- Closes the open top of an upright guard post on a router gantry, so that chips and dust stay out of the tube.
- Post: square steel tube, 60 mm outside, 3 mm wall, 6 mm outer corner radius, cut square.
- Nothing else touches the cap. It must not stand out beyond the post's sides, where hands and cloths pass.
- Load: none beyond a hand or a tool laid on top.
- Indoors, in wood dust; painted together with the post.
- Needed: 120 a year.

With no real load, the cap only has to cover the hole and weld easily. It is a flat 58 mm square, laser-cut from 2 mm DC01 sheet.

It sits 1 mm inside the post's outline on every side. That small step takes the weld bead, so little has to be dressed off to keep the sides flush. The tube's opening is 54 mm, so the cap still rests on 2 mm of wall all round.

Corners of 5 mm radius follow the post's 6 mm corners at the same 1 mm distance. A push-in plastic plug would have to be fitted separately after painting.

The model, in CadQuery:

```python
"""Post cap."""

import cadquery as cq

GUARD_TUBE = 60

result = (
    cq.Workplane("XY")
    .rect(GUARD_TUBE - 2, GUARD_TUBE - 2)
    .extrude(2)
    .edges("|Z")
    .fillet(5)
)
```
